Turn a motor's rotation into the opening and closing of two gripper jaws, in less than one turn. The motor gives 0.02 N m, and each jaw needs 6 N at the same time; count on 90% efficiency.

The jaws carry ball bearings as followers, 3 mm across and 1.5 wide, on opposite sides of the shaft. Each moves straight out from 4.5 to 11 mm radius. With the gripper head's top face as z = 0, they occupy z -5.4 to -3.9.

The shaft is 3 mm thick from a shoulder at z 0.6 down to -5.1, with a flat 0.5 deep below z -0.1. The head leaves a round pocket of 27.6 mm, 5.6 deep. Above z = 0 there is a 15 mm opening, free up to z 0.9. Fingers run at 100 mm/s, all day at fairs. Ten a year.

Two spiral grooves, half a turn apart, move both jaws together. The sweep is the main choice. Over 180° the 6.5 mm stroke would leave only 4.3 N a jaw. Over 360° the grooves would lie 3.25 mm apart and nearly merge. At 270° the force is 0.02 × 0.9 / 0.00138 / 2 = 6.5 N, and about 1 mm of wall stays between them.

Each groove is 3.1 mm wide, so a follower rolls on one flank, and runs 5° past both ends. It is 1.9 mm deep; its floor lies 0.5 mm above the follower and stops it leaving its pin.

The disc is 27 mm across and 2.8 thick, with 0.3 mm clearance in the pocket. A 9 mm hub rises to the shaft's shoulder and takes an M2 set screw on the flat. Disc and hub are turned, the grooves milled. 16MnCr5 is case-hardened, because small bearings roll on narrow flanks all day.

The part in CadQuery (millimetres):

```python
"""Spiral cam."""

import math
import cadquery as cq

STUB_D = 3
CAM_D, CAM_TOP, CAM_FACE, CAM_HUB, HUB_TOP, GROOVE_W, GROOVE_DEPTH, CAM_SET_Z = 27, -2.5, -5.3, 9, 0.6, 3.1, 1.9, -1
JAW_STROKE, CAM_SWEEP, CAM_R0, CAM_OVERRUN = 6.5, 270, 4.5, 5
RISE = JAW_STROKE / CAM_SWEEP  # mm a degree
JAW_X = 5.5
FOLLOWER_X = 3.5


def turned(points):
    """Revolves a half section (radius, z) about z."""
    return cq.Workplane("XZ").polyline(points).close().revolve(360, (0, 0), (0, 1))


def spiral(offset=0):
    """Points along the first groove, offset from its middle; it crosses +x at the follower."""
    r_now = JAW_X + FOLLOWER_X
    first, points = (CAM_R0 - r_now) / RISE - CAM_OVERRUN, []
    for step in range(0, CAM_SWEEP + 2 * CAM_OVERRUN + 1, 5):
        angle = first + step
        r = r_now + RISE * angle
        normal = cq.Vector(r, -math.degrees(RISE), 0).normalized()
        point = cq.Vector(r, 0, 0) + normal * offset
        c, s = math.cos(math.radians(angle)), math.sin(math.radians(angle))
        points.append((point.x * c - point.y * s, point.x * s + point.y * c))
    return points


def make_spiral_cam():
    cam = turned([(STUB_D / 2, CAM_FACE), (CAM_D / 2, CAM_FACE), (CAM_D / 2, CAM_TOP), (CAM_HUB / 2, CAM_TOP), (CAM_HUB / 2, HUB_TOP), (STUB_D / 2, HUB_TOP)])
    outer, inner = spiral(GROOVE_W / 2), spiral(-GROOVE_W / 2)
    groove = (
        cq.Workplane("XY", origin=(0, 0, CAM_FACE))
        .moveTo(*outer[0])
        .spline(outer[1:], includeCurrent=True)
        .tangentArcPoint(inner[-1], relative=False)
        .spline(inner[-2::-1], includeCurrent=True)
        .tangentArcPoint(outer[0], relative=False)
        .close()
        .extrude(GROOVE_DEPTH)
    )
    for turn in (0, 180):
        cam = cam.cut(groove.rotate((0, 0, 0), (0, 0, 1), turn))
    set_screw = cq.Workplane("YZ", origin=(0, 0, CAM_SET_Z)).circle(2 / 2).extrude(CAM_HUB / 2)
    return cam.cut(set_screw)


result = make_spiral_cam()
```
